Lower leg of a toy spider, smoke coloured and faceted. Coordinates are outward and up from the tip of the foot, in the leg's plane.

- Supporting arm, 3.4 mm wide and at least 3.4 deep: its centre line runs from (−23, 66) level to (−15.5, 66), then down, at most to (−9.3, 55). A notch 1.7 long and 0.75 deep crosses its outer face beside (−12.5, 60.6). On some legs a second arm enters from behind at (−23, 54) and ends at (−7.8, 53.6).
- Foot: soft red TPU, moulded over this part from the floor up. It must not pull off, and should show again at the knee, near 42 up.
- Hip ornament: sits on the top end, with a tenon 3.4 wide.
- Load at the tip: the toy's weight, 1.2 N, and up to 5 N sideways when held.
- 800,000 a year.

I make the shin a channel, open at the back, so that the arms and the hip's tenon slip in from behind and the outside stays unbroken there. The outer wall is 1.1 mm, and the channel is 3.5 mm wide, a cemented fit. A rib across it, 1.6 × 0.8 mm, drops into the arm's notch and takes the weight, so the cement need not.

Smoke polycarbonate is moulded first and the foot over it. A tang about 2 mm thick reaches down into the foot to 8 mm above the floor. Its bent outline, with a lug that shows through the front, locks the TPU. The same TPU rises inside the sleeve and fills a window 3.9 mm wide at the knee.

The tang is the weak place. Held by the tip, 5 N × 24.5 mm on a section of 2.8 × 2.0 mm is about 65 MPa, just past polycarbonate's yield. The TPU round it has to share that load, which needs a test.

The model, in CadQuery:

```python
"""Shin."""

import math
import cadquery as cq

GLUE = 0.1
DRAFT = 1
LEG_WALL, ARM = 1.1, 3.4
SHIN_SECTION = (1.7, 2.95, 1.4, 6)
SLEEVE_STEP, TANG_W = 0.25, 2.2
SHIN_TOP = [(-3.9, -10.2), (-6.3, -9.2), (-6.3, -4.5), (-5, -4.5), (-3.5, -2.5)]  # from the top of the spine
SHINS = {
    "short": {"spine": [(-15.8, 72.5), (0, 44.4), (0.9, 40), (-0.2, 29)], "seam": 39,
              "back": [(-2.8, 25), (-5, 25), (-11.8, 35.6), (-11.2, 39), (-14.2, 45.3), (-13.4, 51.8)],
              "tang": [(-0.2, 34), (-0.9, 28.2), (-2.2, 26), (-2.2, 23), (0, 22.6), (1, 19.8), (-0.9, 15.4), (-2.1, 14.5), (-1.2, 8), (-2.6, 8), (-4.8, 17), (-5.2, 30)]},
    "long": {"spine": [(-26.1, 86.3), (4.7, 47.8), (6.3, 43), (6.4, 33.3)], "seam": 42.5,
             "back": [(3.8, 28.6), (1.4, 28.6), (-6.2, 38), (-5.8, 42.5), (-12.6, 51.3), (-13.2, 58.6)],
             "tang": [(5.8, 38), (5.8, 32.5), (4.4, 29.8), (4.7, 25.6), (7.2, 25.2), (8.2, 23), (7.6, 18.6), (4, 16.6), (1.2, 8), (0, 8), (1.4, 20), (1.4, 34)]},
}
WINDOW_HALF = 1.95
KEY_DOWN, KEY_L, KEY_H, KEY_ANGLE = 12, 1.6, 0.8, 15  # a rib across the shin's channel lies in a notch of the arm, and carries the weight


def polar(r, degrees, centre=(0, 0)):
    return centre[0] + r * math.cos(math.radians(degrees)), centre[1] + r * math.sin(math.radians(degrees))


def bearing(a, b):
    return math.degrees(math.atan2(b[1] - a[1], b[0] - a[0]))


def slope(height, degrees=DRAFT):
    return abs(height) * math.tan(math.radians(degrees))


def both_sides(half):
    return [*half, *[(-x, y) for x, y in reversed(half)]]


def ridge(spine, section, inset=0):
    """All that lies under the spine: a flat, two chamfers and flanks that flare with depth."""
    flat, half, edge, flare = section
    rows = [(flat, inset), (half, inset + edge), (half + slope(100, flare), 100)]
    part = None
    for a, b in zip(spine, spine[1:]):
        along = (b[0] - a[0], 0, b[1] - a[1])
        profile = cq.Plane(origin=(a[0], 0, a[1]), xDir=(0, -1, 0), normal=along)
        under = cq.Workplane(profile).workplane(offset=-120).polyline(both_sides(rows)).close().extrude(240)
        part = under if part is None else part.intersect(under)
    return part


def side_view(points, wide=20):
    return cq.Workplane("XZ", origin=(0, wide / 2, 0)).polyline(points).close().extrude(wide)


def from_top(kind, *points):
    u, z = SHINS[kind]["spine"][0]
    return [(u + du, z + dz) for du, dz in points]


def under_spine(kind, down, depth):
    """u and z of a point so far down the shin's spine and so deep under it."""
    top, knee = SHINS[kind]["spine"][:2]
    return polar(depth, bearing(top, knee) - 90, polar(down, bearing(top, knee), top))


def shin_key(kind):
    """A wedge that points the way the shin goes on."""
    upper, lower = (under_spine(kind, KEY_DOWN + s * KEY_L / 2, LEG_WALL + KEY_H) for s in (-1, 1))
    return side_view([upper, lower, polar(2 * KEY_H, -KEY_ANGLE, lower), polar(2 * KEY_H, KEY_ANGLE, upper)], 2 * ARM)


def shin_room(kind):
    """The channel takes the supporting arm between its walls."""
    return ridge(SHINS[kind]["spine"], (1.2, (ARM + GLUE) / 2, 0.55, DRAFT), LEG_WALL).cut(shin_key(kind))


def gem_window(kind, half=WINDOW_HALF):
    (u, top), low = SHINS[kind]["spine"][1], SHINS[kind]["seam"] - 0.8
    return (
        cq.Workplane("YZ", origin=(u - 2.6, 0, 0))
        .polyline(both_sides([(1.45, low), (half, low + 1.2), (half, top - 2.6), (0.9, top + 0.3)]))
        .close()
        .extrude(6)
    )


def shin_outline(kind):
    return [*SHINS[kind]["spine"], *SHINS[kind]["back"], *from_top(kind, *SHIN_TOP)]


def shin(kind):
    size = SHINS[kind]
    flat, half, edge, flare = SHIN_SECTION
    above_seam = cq.Workplane("XY", origin=(0, 0, size["seam"])).box(400, 400, 400, centered=(True, True, False))
    sleeve = ridge(size["spine"], (flat + SLEEVE_STEP, half + SLEEVE_STEP, edge, flare)).cut(above_seam)

    # the tang keys the foot, and its lug shows through it
    lug = size["tang"][5][0]
    tang_plan = (
        cq.Workplane("XY")
        .polyline([(lug + 1, TANG_W / 2), (lug - 10, TANG_W / 2 - 0.2), (lug - 10, 0.2 - TANG_W / 2), (lug + 1, -TANG_W / 2)])
        .close()
        .extrude(50)
    )
    tang = side_view(size["tang"]).intersect(tang_plan)

    return (
        ridge(size["spine"], SHIN_SECTION)
        .union(sleeve)
        .intersect(side_view(shin_outline(kind)))
        .cut(shin_room(kind))
        .cut(gem_window(kind))
        .union(tang)
    )


result = shin("short")
```
